- This plate is the mounting face of a linear actuator's carriage, between carriage and customer's fixture. It also closes a channel in which a seal band runs.
- Carriage top: 70 mm along travel, 57.6 mm across between its chamfers, with the open channel 32 mm wide down the middle. The band comes to about 1 mm below the top.
- The mounting face must stand 3 mm above the carriage top.
- From the carriage's middle (along, across): M6 fixture threads at (±21, ±22); a 5 mm pin hole at (0, -22) and a 5 x 6 mm pin slot, long way across, at (0, 22). The pins must locate in the carriage alone.
- M3 threads for holding the plate: (30.5, -24.5) and (-30.5, 24.5). Nothing may stand above the face.
- Load: 15 kg, at worst resting on the middle. Chips fall on it.
- Yearly need: 1,500.

A flat part with holes is quickest by laser. 3.04 mm sheet gives the height without machining a face, and 5052 anodises well enough for a surface that fixtures rub on.

The worst case is the whole 147 N in the middle of the 32 mm channel. Taken as a strip 70 mm wide, the bending moment is 147 × 32/4 = 1,176 N mm and the stress about 11 MPa, so no ribs are needed. The fixture's own screws stand over solid metal beside the channel.

The plate must not compete with the pins. Its pin hole is 5.5 mm and its slot 5.5 × 6.5 mm, 0.5 mm larger than those below. The M6 holes are 6.6 mm.

Two countersunk M3 screws on a diagonal hold it flush when no fixture is fitted. The outline is 70 × 58 mm with 2 mm corner chamfers.

The model, in OpenSCAD:

```openscad
// Blanking plate.

$fn = 96;

PIN_D = 5;
PIN_SLOT = 6;
TABLE_L = 70;
PLATE_W = 58;
PLATE_T = 3.04;
PLATE_CORNER = 2;
LOAD_X = 42;  // four M6 load threads; between them a 5 H9 hole, and a slot that points at it
LOAD_Y = 44;
LOAD_HOLE = 6.6;  // the plate clears the load's screws (ISO 273) and pins, which locate in the table alone
PIN_ROOM = 0.5;
PLATE_SCREW = [30.5, -24.5];
CLEARANCE = 3.4;  // M3
SUNK_D = 6.7;  // ISO 10642
BOTH = [-1, 1];
eps = 0.01;


module outline() {
    hull() {
        square([TABLE_L - 2 * PLATE_CORNER, PLATE_W], center = true);
        square([TABLE_L, PLATE_W - 2 * PLATE_CORNER], center = true);
    }
}

module load_holes() {
    for (i = BOTH, j = BOTH)
        translate([i * LOAD_X / 2, j * LOAD_Y / 2])
            circle(d = LOAD_HOLE);
}

module pin_holes() {
    translate([0, -LOAD_Y / 2])
        circle(d = PIN_D + PIN_ROOM);
    hull()
        for (side = BOTH)
            translate([0, LOAD_Y / 2 + side * (PIN_SLOT - PIN_D) / 2])
                circle(d = PIN_D + PIN_ROOM);
}

// A through hole with a 90 degree countersink at the top face.
module screw_hole() {
    lead = (SUNK_D - CLEARANCE) / 2;
    translate([0, 0, -eps])
        cylinder(d = CLEARANCE, h = PLATE_T + 2 * eps);
    translate([0, 0, PLATE_T - lead])
        cylinder(r1 = CLEARANCE / 2, r2 = SUNK_D / 2 + eps, h = lead + eps);
}

module plate() {
    difference() {
        linear_extrude(PLATE_T)
            difference() {
                outline();
                load_holes();
                pin_holes();
            }
        for (side = BOTH)
            translate(side * PLATE_SCREW)
                screw_hole();
    }
}

plate();
```
